Behind the suction mouth of a floor robot a rubber lip sweeps up grit. This part clamps the lip to the mouth's frame from inside. Datum: the frame's inner face and the mouth's rear edge, 150 mm long; heights go inward.

- The rubber's flange is 1.15 mm thick and runs 7.5 mm back from the edge.
- Four bosses on the frame stand in open notches in the flange's rear edge and end at 1.0 mm. They lie 7.7 mm back, 22.5 and 67.5 mm either side of the middle. Screws of 2.2 mm come through them, up to 6.4 mm.
- A housing's rim, 3 to 5 mm back, ends 4.8 mm up. The frame hangs on that housing by latches with 0.05 mm of play.
- A 41.5 mm roller turns 18.5 mm ahead of the edge, axis 15 mm up.
- The frame's rear wall is 13 mm back.
- A snagged lip pulls with up to 19 N.
- 60,000 a year.

Handwork with a power screwdriver mustn't crush the rubber. So the strip is pulled down onto the frame's own bosses, 1.0 mm up, and at the screws the 1.15 mm flange is squeezed by 0.15 mm, however hard they are driven. Over the 45 mm between them the rubber bows the strip away until its rib rests on the housing's rim, 0.1 mm further in. There the squeeze is only 0.05 mm at most, less if strip or rim isn't straight, and none once the frame has sunk by the 0.05 mm play of its latches (0.15 - 0.1 - 0.05 = 0). Midway between two screws nothing but this pinch keeps the flange from being drawn out forward, so as drawn the 19 N pull isn't held there. The flange must also be glued to the frame between the screws, with cyanoacrylate on primed rubber, and the 19 N pull must be tried midway between two screws before the strip is released for production.

The strip is 149.6 mm long, 8 mm wide and 2 mm thick, and covers the whole flange. It clears the roller by about 1 mm. Four bosses behind the housing's rim take the screws over about 5 mm of thread. Their 1.8 mm holes let the screws cut their own thread in the ABS, so no nuts are needed.

A rib 1.4 mm wide runs along the strip and ends 0.1 mm short of the rim. It stiffens the strip between the screws, and closes most of the gap through which air would slip past the mouth.

CAD program (build123d, mm):

```python
"""Scraper strip. Clamps the scraper, which is the rubber lip.

The frame's inner face lies at z = 87 and inward is -z; the mouth's rear edge lies at y = -39.5, ahead is +y, and the mouth's middle is at x = 2.5.
"""

import math
from build123d import *

DRAFT = 0.7
SMALL_PILOT = 1.75
SMALL_BOSS_D = 4.6
MOUTH_X, MOUTH_Y = (-72.5, 77.5), (-39.5, -6)
ROLLER_MID = sum(MOUTH_X) / 2
GUARD_Z = 89
GUARD_T = 2
GUARD_SCREWS = [(ROLLER_MID + k * 45, -47.2) for k in (-1.5, -0.5, 0.5, 1.5)]
ADD = Mode.ADD
CUT = Mode.SUBTRACT


def outline(*corners):
    """A face through corners (x, y) or (x, y, corner radius)."""
    if sum(a[0] * b[1] - b[0] * a[1] for a, b in zip(corners, corners[1:] + corners[:1])) < 0:
        corners = corners[::-1]
    face = Face(Wire.make_polygon([c[:2] for c in corners]))
    for x, y, radius in (c for c in corners if len(c) > 2 and c[2] > 0):
        face = face.fillet_2d(radius, [face.vertices().sort_by_distance((x, y, 0))[0]])
    return face


def rectangle(xs, ys, radius=0):
    return outline((xs[0], ys[0], radius), (xs[1], ys[0], radius), (xs[1], ys[1], radius), (xs[0], ys[1], radius))


def drafted(face, z0, z1, draft=DRAFT):
    """The outline at z0, drawn to z1; it narrows on the way, or widens if the draft is negative."""
    solid = Solid.extrude(Pos(0, 0, z0) * face.faces()[0], (0, 0, z1 - z0))
    if draft:
        walls = [f for f in solid.faces() if abs(f.normal_at().Z) < 1e-6]
        solid = solid.draft(walls, Plane((0, 0, z0), z_dir=(0, 0, z1 - z0)), draft)
    return solid


def pad(face, z0, z1, draft=DRAFT, mode=ADD, on=Plane.XY):
    add([on * drafted(f, z0, z1, draft) for f in face.faces()], mode=mode)


def block(xs, ys, z0, z1, radius=0, draft=DRAFT, mode=ADD, on=Plane.XY):
    pad(rectangle(xs, ys, radius), z0, z1, draft, mode, on)


def boss(places, d, z0, z1, draft=DRAFT, mode=ADD, on=Plane.XY):
    """Round posts of diameter d at z0."""
    high = abs(z1 - z0)
    tip = d / 2 - high * math.tan(math.radians(draft))
    planes = [Plane((x, y, z0), x_dir=(0.6, 0.8, 0), z_dir=(0, 0, z1 - z0)) for x, y in places]
    add([on * (Solid.make_cone(d / 2, tip, high, p) if draft else Solid.make_cylinder(d / 2, high, p)) for p in planes], mode=mode)


def bore(places, d, z0, z1, draft=0, on=Plane.XY):
    boss(places, d, z0, z1, draft, CUT, on)


CATCH_Z = 79.6
REAR_RIM = CATCH_Z + 2.6
SCRAPER_Z = GUARD_Z - GUARD_T - 1
STRIP_Z = SCRAPER_Z - 2
GUARD_SEAT = GUARD_Z - 1.9

with BuildPart() as strip:
    block((MOUTH_X[0] + 0.2, MOUTH_X[1] - 0.2), (MOUTH_Y[0] - 7.5, MOUTH_Y[0] + 0.5), SCRAPER_Z, STRIP_Z, draft=0)
    boss(GUARD_SCREWS, 6.4, SCRAPER_Z, STRIP_Z, 0)
    boss(GUARD_SCREWS, SMALL_BOSS_D, STRIP_Z, GUARD_SEAT - 6.8, 1)
    block((MOUTH_X[0] + 0.2, MOUTH_X[1] - 0.2), (MOUTH_Y[0] - 4.4, MOUTH_Y[0] - 3), SCRAPER_Z - 1, REAR_RIM + 0.1)
    bore(GUARD_SCREWS, SMALL_PILOT + 0.05, SCRAPER_Z, GUARD_SEAT - 6.8, 0.6)

result = strip.part
```
